A Mecanum wheel of 203.2 mm carries eight barrel rollers between two equal discs, one turned over. Design the disc for the hand whose top roller, seen from outside, leans right at its near end; 160 a year.

Datum: the wheel's middle and axis.
- Hub face at 32 mm; pilot 79.88 mm across; six M6 threads on a 95 mm circle; a 6 mm dowel on that circle, midway between two threads and in line with one roller.
- Roller axes: 79.1 mm from the wheel's axis, at 45° to it.
- Roller diameters: 45 mm in the middle, 34.5 at 43 mm from it, 27.6 at 55 mm. A 22 mm bronze thrust ring ends at 56.5 mm.
- The fixed axle is 14 mm across, ends at 59.5 mm with a 0.5 mm chamfer, and has M6 threads.
- Each axle end presses toward the hub with up to 2.3 kN.
- Rollers are changed singly. Sills of 3 mm must touch only rollers.
- Nothing may pass 57 mm from the middle.

If rollers are to come out singly, their seats must open toward the rim. So each seat is a stepped pocket, open outward, that follows the barrel with at least 1 mm of air. It ends in a 14 mm saddle for the axle. The floor's load pushes the axle into the saddle, and an M6 screw through the disc only has to hold it there.

The saddle is 2.85 mm long, and the axle bears on 2.35 mm of it, so 2.3 kN presses it with 2,300 / (14 × 2.35) = 70 MPa. That calls for 7075. Hard anodising also gives the bronze rings a face to run on.

The disc is 22 mm thick and ends 54 mm from the wheel's middle. Its corners reach a radius of 96.5 mm, 5.1 mm inside the rolling circle, and lie over the axle ends. Flats 186 mm apart cut away the rest, and the outer edge is coned.

It starts as a turned ring with milled flats; then the eight seats are milled on an indexing plate.

The model, in CadQuery:

```python
"""Right disc."""

import math
import cadquery as cq

WHEEL_D = 203.2
AXLE_Z = WHEEL_D / 2
ROLLERS = 8
ROLLER_ANGLE = 45
ROLLER_D = 45
ROLLER_L = 111
ROLLER_R = AXLE_Z - ROLLER_D / 2
NEEDLE = (14, 20, 16)
THRUST_T = 1
ROLLER_PLAY = 0.15
SEAT_S = ROLLER_L / 2 + THRUST_T + ROLLER_PLAY  # along a roller, from its middle
AXLE_S = 59.5
HEAD_S = 63.5
POCKETS, POCKET_OPEN, HEAD_POCKET_D = [(44, 43), (37, 53), (31, SEAT_S)], 18, 13
SADDLE = (NEEDLE[0], AXLE_S)  # the floor's load presses the axle's end into it, toward the hub
DISC_D, DISC_FLATS, DISC_Z, DISC_T = 193, 186, 32, 22  # cut back between the axles, so that only treads meet a sill
DISC_EDGE, DISC_CONE = 2.5, (4.5, 8)
PILOT_D = 80
HUB_PCD = 95
HUB_BOLTS = 6
CLEARANCE = {3: 3.4, 4: 4.5, 5: 5.5, 6: 6.6, 8: 9, 10: 11}


def ring(pcd, count, start=0):
    return [(pcd / 2 * math.cos(a := math.radians(start + 360 * k / count)), pcd / 2 * math.sin(a)) for k in range(count)]


def chamfered(points):
    """(r, z) corners, with those given as (r, z, chamfer) cut off."""
    out = []
    for k, p in enumerate(points):
        for q in (points[k - 1], points[(k + 1) % len(points)]) if len(p) > 2 else ():
            f = p[2] / math.dist(p[:2], q[:2])
            out.append((p[0] + (q[0] - p[0]) * f, p[1] + (q[1] - p[1]) * f))
        out += [p] * (len(p) == 2)
    return out


def turned(points):
    """Revolves an (r, z) outline about z."""
    return cq.Workplane("XZ").polyline(chamfered(points)).close().revolve(360, (0, 0, 0), (0, 1, 0))


def roller_place(hand, k):
    return (
        cq.Location((0, 0, 0), (0, 0, 1), 360 / ROLLERS * k)
        * cq.Location((0, ROLLER_R, 0))
        * cq.Location((0, 0, 0), (0, 1, 0), hand * ROLLER_ANGLE)
    )


HUB_SCREWS, DOWEL_AT = ring(HUB_PCD, HUB_BOLTS), (0, HUB_PCD / 2)
DISC_TOP, DISC_COUNTERBORE = DISC_Z + DISC_T, (11, 7)
DISC = [(PILOT_D / 2, DISC_Z, 0.5), (DISC_D / 2, DISC_Z, DISC_EDGE), (DISC_D / 2, DISC_TOP - DISC_CONE[1]), (DISC_D / 2 - DISC_CONE[0], DISC_TOP), (PILOT_D / 2, DISC_TOP, 0.5)]


def disc_flats(hand):
    """Its corners lie over the axles' holes."""
    axle = math.degrees(math.atan((SEAT_S + HEAD_S) / 2 * math.sin(math.radians(ROLLER_ANGLE)) / ROLLER_R))
    corners = ring(DISC_FLATS / math.cos(math.pi / ROLLERS), ROLLERS, 90 - hand * axle)
    return cq.Workplane("XY", origin=(0, 0, DISC_Z)).polyline(corners).close().extrude(DISC_T)


def roller_room(d, floor):
    """Open toward the rim: each roller drops in, and is changed, by itself."""
    return cq.Workplane("XY").center(0, POCKET_OPEN / 2).slot2D(d + POCKET_OPEN, d, 90).extrude(floor)


hand = 1

seat = cq.Workplane("XY")
for d, floor in (*POCKETS, SADDLE):
    seat = seat.union(roller_room(d, floor))
seat = seat.union(cq.Workplane("XY").circle(CLEARANCE[6] / 2).extrude(HEAD_S))
seat = seat.union(cq.Workplane("XY", origin=(0, 0, HEAD_S)).circle(HEAD_POCKET_D / 2).extrude(30))
seats = cq.Workplane("XY").newObject([seat.solids().val().moved(roller_place(hand, k)) for k in range(ROLLERS)])

result = (
    turned(DISC)
    .intersect(disc_flats(hand))
    .copyWorkplane(cq.Workplane("XY", origin=(0, 0, DISC_TOP)))
    .pushPoints(HUB_SCREWS)
    .cboreHole(CLEARANCE[6], *DISC_COUNTERBORE)
    .pushPoints([DOWEL_AT])
    .hole(6)
    .cut(seats)
)
```
